A monitor's menu is worked with a five-way switch behind the rear housing, and the thumb needs something to hold.

Along the switch's stem, from its tip and outward positive: housing inner face -0.4 mm, outer face +1.8 mm, switch body -4 mm, pivot -5 mm. The stem is 3.5 mm thick. It leans 5 degrees to every side and also clicks inward by 0.25 mm. The housing's hole is 12.8 mm wide.

The switch must not be visible through the hole in any position, and nothing may rub. It has to stand out enough to be told from the flat key next to it by touch, but by less than 5 mm. Colour as the painted housing. Please plan for 40,000 a year.

The thumb gets a stick 8 wide that ends 5.5 above the stem's tip, 3.7 out of the housing. Leaning 5 degrees moves it 6.8 x sin 5° = 0.6 at the outer face, and it has 2.3 of room there.

That room would show the switch, so the stick stands on a disc of 14 behind the hole. It overlaps the hole's edge by 0.6. Leaning shifts it by 0.3, so the hole stays covered. The disc's rim also rises by 7 x sin 5° = 0.6. It therefore lies 1.1 below the housing's inner face at rest, and its top slopes down towards the rim.

The 3.42 bore presses onto the stem over 2.5. Above it a narrower core runs on up the stick, which would otherwise be a solid lump and sink as it cools. The top is 1.7 thick.

It is moulded in ABS, gated on the hidden disc, and painted.

The model, in CadQuery:

```python
"""Joystick cap."""

import cadquery as cq

KEY_HOLE = 12.8
STEM_D = 3.5


def cap(outline):
    """A round key cap, kept behind the cover by its flange; z = 0 is the tip of the switch's stem, on which it is pressed."""
    bore = STEM_D - 0.08
    grip = [(bore / 2, -2.5), (bore / 2, 0)]
    return (
        cq.Workplane("XZ")
        .polyline(grip + outline)
        .close()
        .revolve(360, (0, 0, 0), (0, 1, 0))
        .faces(">Z")
        .edges()
        .fillet(0.7)
    )


r = KEY_HOLE / 2 + 0.6

result = cap([(1.4, 0), (1.3, 3.8), (0, 3.8), (0, 5.5), (4, 5.5), (4.1, -1), (r, -1.5), (r, -2.5)])
```
